Under the upper tray of a serving robot hang two range sensors that look forward for people. Design the holder for one.

The datum is the point on the tray frame's flat underside straight above the sensor's seat. The frame is 2.5 mm stainless steel. The sensor's axis lies 28.5 below, level, looking ahead. It snaps from the front into an 18.5 mm hole; its bezel is 22 across, and its barbs spring out 3.6 behind the bezel. Its beam starts 15 wide at the front of the bezel, which is 2 thick, and opens 25 degrees each way.

Metal to fix to is scarce: the frame's front strip runs from 32 ahead of the datum to 8 behind it, and behind that is a window. On one side a hand's shell stands 18 from the sensor's axis. Stay within 70 below the frame, to leave room for glasses.

Food gets spilled here and is wiped off. Now and then someone's fingers push the sensor. Quantity: 400 a year.

The holder is an angle, laser cut from 3 mm stainless steel and folded once. That matches the frame, so it can be welded on without coating and wiped with it. The barbs need a wall just under 3.6 mm, which also settles the thickness.

The foot points forward, 22 mm ahead of the sensor's seat, because that is where the strip is; turned backward it would hang in the window. It stays out of the beam: at its front edge the beam has risen to about 12 mm below the frame, and the foot ends at 3.

The leg is 42 mm long with the 18.5 hole at 28.5, which leaves 4.2 mm of metal below it. A width of 28 leaves nearly 5 mm on each side of the hole and 4 mm to the hand. The leg's lower corners are rounded to 8 mm, since fingers come near them, and the piece is deburred.

The part in CadQuery (millimetres):

```python
"""Sensor bracket. Welded under the upper tray frame at z = 0, with its face at y = 0; the sensor snaps into it."""

import cadquery as cq

TRAYS = [(-255, 883), (-293, 688)]  # y of the middle, z of the frame under it
CARRIER_T = 2.5
TRAY_SONAR_Z = 852
SENSOR_BRACKET, SENSOR_BRACKET_T, SENSOR_BRACKET_TIP_R = (28, 22, 42), 3, 8  # width, foot, leg
SONAR_D = 18.5

SENSOR_DROP = TRAYS[0][1] - CARRIER_T - TRAY_SONAR_Z

t, (width, foot, leg) = SENSOR_BRACKET_T, SENSOR_BRACKET

# Folded sheet; the inside radius is one thickness.
bracket = (
    cq.Workplane("YZ")
    .moveTo(-foot, 0)
    .lineTo(-t, 0)
    .tangentArcPoint((t, -2 * t), relative=False)
    .lineTo(t, -leg)
    .lineTo(0, -leg)
    .lineTo(0, -2 * t)
    .tangentArcPoint((-t, -t), relative=False)
    .lineTo(-foot, -t)
    .close()
    .extrude(width / 2, both=True)
    .edges("|Y and <Z")
    .fillet(SENSOR_BRACKET_TIP_R)
)

bore = cq.Workplane("XZ").center(0, -SENSOR_DROP).circle(SONAR_D / 2).extrude(-t)

result = bracket.cut(bore)
```
